Between a robot's tool flange and the mounting plate of its milling spindle there is a gap of 88 mm, of which a centring disc fills 8 and the adapter must bridge 80. Datum: the adapter's back face on the flange's axis, with y sideways and z up, mm.

At the back, the disc offers a 62.96 mm spigot 5 mm high, and an 8 mm pin stands at y = 50, z = 0. Six M8 screws on a 100 mm circle go 20 mm deep, through the disc into the flange, and must be put in from the front.

At the front, 80 mm away, the spindle plate is held by four M8 screws, 116 x 106 mm apart and centred at z = −15. It brings two pins for 6 mm holes: a round one at (58, 0), and at (−58, 0) a diamond pin, relieved along y. On the side at y = −68 a hose bracket needs M6 threads 9 mm from the back face, at z = 52 and 96. Two spare M6 fixing points go on the same side, on seats sunk 4 mm: 44 mm from the back face at z = 44, and 48 mm from it at z = −52.

Payload is 60 kg in all, so weight counts. Torque about the axis peaks at 380 N m. Coolant splash. 400 a year.

A solid block is the stiffest way over 80 mm, and in aluminium 6061-T6 it weighs only about 5 kg of the 60. It is milled and anodised against coolant.

The section is 136 x 192 mm with 5 mm corners. The width puts one side at y = −68 for the bracket, and leaves 10 mm from the plate's threads and pins to the edge. The height reaches z = 110, past the bracket's upper thread.

A 63 mm bore in the back centres the block on the disc. It runs 70 mm deep, which saves 0.6 kg and leaves a 10 mm web in front. An 8 mm reamed hole takes the flange's pin.

The six flange screws sit at the bottom of 14 mm wells that open to the front, with 20 mm of metal under the heads. An M8 x 40 screw then goes 20 mm beyond the block. Two reamed 6 mm holes place the spindle plate, so the spindle returns to the same spot after a change.

The model, in CadQuery:

```python
"""Adapter. x runs forward from the tool flange's face, so the adapter's back face lies at x = 8."""

import math
import cadquery as cq

PX = (1, 0, 0)
NX = (-1, 0, 0)
PY = (0, 1, 0)
NY = (0, -1, 0)


def facing(normal, x=0, y=0, z=0):
    return cq.Plane((x, y, z), PY if normal[0] else PX, normal)


def polar(radius, angle):
    return radius * math.cos(math.radians(angle)), radius * math.sin(math.radians(angle))


def circle(count, d, phase=0.5):
    return tuple(polar(d / 2, (k + phase) * 360 / count) for k in range(count))


def corners(wide, high):
    return tuple((i * wide / 2, j * high / 2) for i, j in ((1, 1), (-1, 1), (-1, -1), (1, -1)))


PITCH = {3: 0.5, 4: 0.7, 5: 0.8, 6: 1, 8: 1.25, 10: 1.5, 12: 1.75, 16: 2}
CLEAR = {3: 3.4, 4: 4.5, 5: 5.5, 6: 6.6, 8: 9, 10: 11, 12: 13.5, 16: 17.5}
STOCK = 3  # spot faces are cleared to twice this height
LEAD_IN = 0.5
DRILL_POINT = 140
TAP_RUN_OUT = 3  # pitches
DOWEL_D, DOWEL_LONG = 6, 16
TOOL_HALF = 68
ADAPTER_BOX = ((8, -TOOL_HALF, -82), (88, TOOL_HALF, 110))
BLOCK_CORNER = 5
ADAPTER_SEAT = facing(NX, 8)
SEAT_BORE_D, SEAT_BORE_DEEP = 63, 70

# Sets of holes: plane, points, diameter, depth, kind
ADAPTER_HOLES = (facing(PX, 28), circle(6, 100), CLEAR[8], 20, "drilled")
ADAPTER_PIN = (ADAPTER_SEAT, ((50, 0),), 8, 9, "reamed")
ADAPTER_THREADS = (facing(PX, 88, 0, -15), corners(116, 106), 8, 18, "tapped")
BRACKET_THREADS = (facing(NY, y=-TOOL_HALF), ((17, 52), (17, 96)), 6, 12, "tapped")
ADAPTER_DOWELS = (facing(PX, ADAPTER_BOX[1][0], 0, -15), ((58, 15), (-58, 15)), DOWEL_D, DOWEL_LONG / 2 + 1, "reamed")
ADAPTER_STUDS = (facing(NY, y=4 - TOOL_HALF), ((52, 44), (56, -52)), 6, 14, "tapped")  # screws in spare fixing points


def drill(plane, points, d, depth, kind):
    """The drills of a set of holes, each with its point."""
    deep = depth
    shape = [(0, 0), (d / 2, 0), (d / 2, -depth)]
    if kind == "tapped":
        d, deep = d - PITCH[d], depth + TAP_RUN_OUT * PITCH[d]
        shape += [(d / 2, -depth), (d / 2, -deep)]
    if kind == "reamed":
        d, deep = d - 0.2, depth + 1
        shape += [(d / 2, -depth), (d / 2, -deep)]
    shape.append((0, -deep - d / 2 / math.tan(math.radians(DRILL_POINT / 2))))
    bit = cq.Workplane("XZ").polyline(shape).close().revolve(360, (0, 0, 0), (0, 1, 0)).val()
    return cq.Workplane(plane).pushPoints(points).eachpoint(lambda at: bit.moved(at), True)


def spot_face(holes, d, high=2 * STOCK):
    """A flat seat or counterbore over each hole."""
    plane, points = holes[:2]
    return cq.Workplane(plane).pushPoints(points).circle(d / 2).extrude(high)


(x0, y0, z0), (x1, y1, z1) = ADAPTER_BOX
adapter = (
    cq.Workplane("XY")
    .box(x1 - x0, y1 - y0, z1 - z0, centered=False)
    .translate((x0, y0, z0))
    .edges("|X")
    .fillet(BLOCK_CORNER)
)

adapter = (
    adapter.cut(cq.Workplane(ADAPTER_SEAT).circle(SEAT_BORE_D / 2).extrude(-SEAT_BORE_DEEP))
    .faces("<X")
    .edges(cq.selectors.RadiusNthSelector(-1))
    .chamfer(LEAD_IN)
)

adapter = adapter.cut(spot_face(ADAPTER_HOLES, 14, 60)).cut(spot_face(ADAPTER_STUDS, 11))

for holes in (ADAPTER_HOLES, ADAPTER_PIN, ADAPTER_THREADS, ADAPTER_DOWELS, BRACKET_THREADS, ADAPTER_STUDS):
    adapter = adapter.cut(drill(*holes))

result = adapter
```
